- Inside the left skin of an aircraft's fin, this part backs the edge of a service opening and takes the screws of its cover. 20 a year.
- Datum: aircraft axes, x aft, z up, y = 0 in the fin's middle.
- Skin: 1 mm thick. Its outside lies at y = -w(1 - ((z - 194)/(T - 194))^n)^(1/n), faired between x 2590 (w 19, T 664, n 1.8), x 2655 (16, 824, 1.5) and x 2720 (11, 984, 1.3).
- Cover: x 2602 to 2694, z 237 to 418, flush, with 0.5 mm of gap all round.
- Screws: 2.9 x 9.5 tapping screws along y at x 2609 and 2687, z 245 and 410; their heads bear 0.7 mm outside the skin line.
- A servo on its tray, 57 mm long and about 50 high, must pass through.
- Load: about 12 N of air suction on the cover.

Skin and cover curve in two directions, so a flat frame would touch in only a few places. I take the frame's outer face from the fin's own lines, 1.2 mm in, which leaves 0.2 mm for glue behind the 1 mm skin. The inner face lies 5.5 mm in, so the ring is 4.3 mm thick.

It reaches 6 mm past the cover's outline, which gives 5.5 mm of glued lap on the skin. Inwards it leaves an opening of 71 x 151 mm, ample for the servo and a driver.

The suction is small, but the cover comes off often, and 4.3 mm of thread would wear out. Four 7 mm bosses deepen the screw holes, which are 2.3 mm for the 2.9 mm screws.

Sintered PA12 gives the double curve without a tool and takes tapping screws well.

The model, in build123d:

```python
"""Fin frame. Bonded inside the left skin; the hatch is screwed to it."""

import functools
import math
from build123d import *

PLAY = 0.2  # tab and slot, and glue line in the curved shells
JOINT_X = 974  # the nose comes off here
BOOM_X = 1353  # the boom is bonded on here
RUDDER_X = 2720
BOOM_WALL = 1
POD = [
    (0, 364, 376, 6, 370, 2, 2), (6, 353, 389, 16, 370, 2, 2), (22, 339, 404, 26, 369, 2, 2), (55, 320, 423, 37, 367, 2.1, 2.1),
    (110, 299, 442, 47, 365, 2.1, 2.1), (200, 276, 461, 58, 362, 2.2, 2.2), (330, 252, 478, 69, 358, 2.3, 2.3),
    (500, 231, 490, 79, 354, 2.4, 2.4), (730, 214, 495, 87, 351, 2.5, 2.5), (890, 208, 494, 90, 350, 2.5, 2.5),
    (JOINT_X, 206, 493, 90, 350, 2.5, 2.5), (1035, 204, 493, 89, 349, 2.6, 2.6), (1100, 202, 493, 85, 346, 2.7, 2.7),
    (1170, 200, 493, 77, 340, 2.8, 2.8), (1230, 199, 492, 64, 322, 2.8, 2.9), (1272, 198, 486, 49, 280, 2.7, 2.8),
    (1294, 197, 460, 40, 248, 2.5, 2.5), (1307, 197, 410, 36, 236, 2.3, 2.4), (1320, 197, 345, 33, 231, 2.1, 2.3),
    (1335, 196, 296, 31, 229, 2, 2.2), (BOOM_X, 196, 272, 29, 228, 2, 2.2)]
NACELLE = [
    (976, 460, 486, 18, 472, 2, 2), (984, 455, 506, 34, 475, 2, 2), (1005, 452, 523, 47, 479, 2.1, 2.2), (1050, 450, 541, 57, 486, 2.2, 2.4),
    (1120, 449, 560, 63, 494, 2.3, 2.6), (1210, 449, 573, 65, 500, 2.4, 2.8), (1280, 450, 577, 62, 502, 2.7, 3),
    (1318, 451, 572, 56, 501, 2.8, 3), (1338, 452, 558, 50, 500, 3, 3), (1350, 453, 546, 45, 499, 3, 3)]
BOOM = [
    *POD[-3:], (1376, 195, 259, 27, 226, 2.1, 2.2), (1415, 194, 254, 26, 224, 2.2, 2.2), (1500, 191, 251, 25, 221, 2.2, 2.2),
    (1680, 186, 247, 24, 216, 2.2, 2.2), (1920, 179, 239, 23, 209, 2.2, 2.2), (2150, 172, 231, 22, 202, 2.2, 2.2),
    (2290, 168, 226, 21, 197, 2.2, 2.2), (2365, 166, 223, 21, 195, 2.2, 2.2), (2402, 165, 227, 20, 194, 2.1, 2.2),
    (2424, 165, 249, 20, 194, 2, 2.2), (2443, 165, 297, 20, 194, 2, 2.2), (2480, 165, 392, 20, 194, 2, 2.2),
    (2530, 165, 516, 20, 194, 2, 2.2), (2590, 166, 664, 19, 194, 1.8, 2.3), (2655, 168, 824, 16, 194, 1.5, 2.4),
    (RUDDER_X, 170, 984, 11, 194, 1.3, 2.5)]
FIN_HATCH = ((2602, 2694), (237, 418))  # x and z
FIN_FRAME_T = 4.5  # depth of its frame under the skin
FIN_SCREWS = [(x, z) for x in (2609, 2687) for z in (245, 410)]
LOW = (Align.CENTER, Align.CENTER, Align.MIN)
CUT = Mode.SUBTRACT
Y = Vector(0, 1, 0)


def boss(at, way, d, length, mode=Mode.ADD):
    with Locations(facing(at, way)):
        Cylinder(d / 2, length, align=LOW, mode=mode)


def bore(at, way, d, depth):
    boss(at, way, d, depth, CUT)


def facing(at, way, across=None):
    """A place at a point, with its z axis along way."""
    return Plane(at, x_dir=across, z_dir=way).location


def polar(r, angle):
    return r * math.cos(math.radians(angle)), r * math.sin(math.radians(angle))


def between(rows, key):
    """The row at key, on straight lines through the rows."""
    a, b = next(((a, b) for a, b in zip(rows, rows[1:]) if key <= b[0]), rows[-2:])
    return tuple(u + (v - u) * (key - a[0]) / (b[0] - a[0]) for u, v in zip(a, b))


def faired(rows, parts):
    """The rows, and more between them, on curves that never overshoot."""
    steps = [math.hypot(b[0] - a[0], max(abs(v - u) for u, v in zip(a[1:4], b[1:4]))) for a, b in zip(rows, rows[1:])]
    rates = [[(v - u) / h for u, v in zip(a, b)] for a, b, h in zip(rows, rows[1:], steps)]
    slopes = [rates[0], *([2 * p * q / (p + q) if p * q > 0 else 0 for p, q in zip(a, b)] for a, b in zip(rates, rates[1:])), rates[-1]]
    out = []
    for k, h in enumerate(steps):
        for t in (i / parts for i in range(parts)):
            out.append(tuple((1 + 2 * t) * (1 - t) ** 2 * a + t * (1 - t) ** 2 * h * p + t * t * (3 - 2 * t) * b + t * t * (t - 1) * h * q
                             for a, b, p, q in zip(rows[k], rows[k + 1], slopes[k], slopes[k + 1])))
    return [*out, rows[-1]]


@functools.cache
def lines(name, wall=0.0, parts=3):
    """Faired rows of the pod, nacelle or boom; with a wall, those of the room inside."""
    rows = faired({"pod": POD, "nacelle": NACELLE, "boom": BOOM}[name], parts)
    out = []
    for k, (x, low, top, half, *rest) in enumerate(rows):
        a, b = rows[max(k - 1, 0)], rows[min(k + 1, len(rows) - 1)]
        gain = [wall * math.hypot(1, (b[i] - a[i]) / (b[0] - a[0])) for i in (1, 2, 3)]
        out.append((x, low + gain[0], top - gain[1], half - gain[2], *rest))
    return out


def row_at(name, x, wall=0.0):
    return between(lines(name, wall, 24), x)


def rim(row, angle):
    """The point of a section at an angle round it: 0 is the right side, 90 the top."""
    x, low, top, half, mid, above, below = row
    c, s = polar(1, angle)
    n, high = (above, top - mid) if s > 0 else (below, mid - low)
    r = (abs(c) ** n + abs(s) ** n) ** (-1 / n)
    return Vector(x, half * r * c, mid + high * r * s)


def arc(row, start, end):
    """A section's curve between two angles, both of them right angles."""
    step = math.copysign(11.25, end - start)
    angles = [start + k * step for k in range(round((end - start) / step) + 1)]
    ways = [(rim(row, a + step / 100) - rim(row, a)).length * 100 for a in (start, end - step / 100)]
    tangents = [Vector(0, *polar(w, a + 8 * step)) for w, a in zip(ways, (start, end))]
    return Edge.make_spline([rim(row, a) for a in angles], tangents, parameters=list(range(len(angles))), scale=False)


def section(row):
    return Wire([arc(row, 0, 180), arc(row, 180, 360)])


@functools.cache
def hull(name, wall=0.0, start=0, end=RUDDER_X):
    return Solid.make_loft([section(r) for r in lines(name, wall) if start <= r[0] <= end])


def half_width(name, x, z, wall=0.0):
    _, low, top, half, mid, above, below = row_at(name, x, wall)
    n, high = (above, top - mid) if z > mid else (below, mid - low)
    return half * (1 - (abs(z - mid) / high) ** n) ** (1 / n)


def window(xs, ys, r, mode=Mode.ADD):
    """A rounded rectangle between limits, in the open sketch."""
    with Locations((sum(xs) / 2, sum(ys) / 2)):
        RectangleRounded(abs(xs[1] - xs[0]), abs(ys[1] - ys[0]), r, mode=mode)


def prism(plane, xs, ys, r, depth):
    """A rounded rectangle on a plane, extruded along the plane's normal."""
    with BuildPart() as part:
        with BuildSketch(plane):
            window(xs, ys, r)
        extrude(amount=depth)
    return part.part


def fin_prism(grow, y0=-40, y1=0):
    """The fin hatch's outline, drawn across the left skin."""
    (x0, x1), (z0, z1) = FIN_HATCH
    return prism(Plane.XZ.offset(-y1), (x0 - grow, x1 + grow), (z0 - grow, z1 + grow), 5 + grow, y1 - y0)


def fin_screws():
    """Where the heads of the fin hatch's screws bear."""
    return [Vector(x, -round(half_width("boom", x, z) + 0.7, 1), z) for x, z in FIN_SCREWS]


(x0, x1), (z0, z1) = FIN_HATCH
with BuildPart() as frame:
    add(hull("boom", BOOM_WALL + PLAY, 2480))
    add(hull("boom", BOOM_WALL + FIN_FRAME_T, 2480), mode=CUT)
    add(fin_prism(6, y1=-1), mode=Mode.INTERSECT)
    add(prism(Plane.XZ, (x0 + 12, x1 - 9), (z0 + 15, z1 - 15), 4, 40), mode=CUT)
    for at in fin_screws():
        boss(at + Y * 3.5, Y, 7, 6.5)
        bore(at, Y, 2.3, 10)

result = frame.part
```
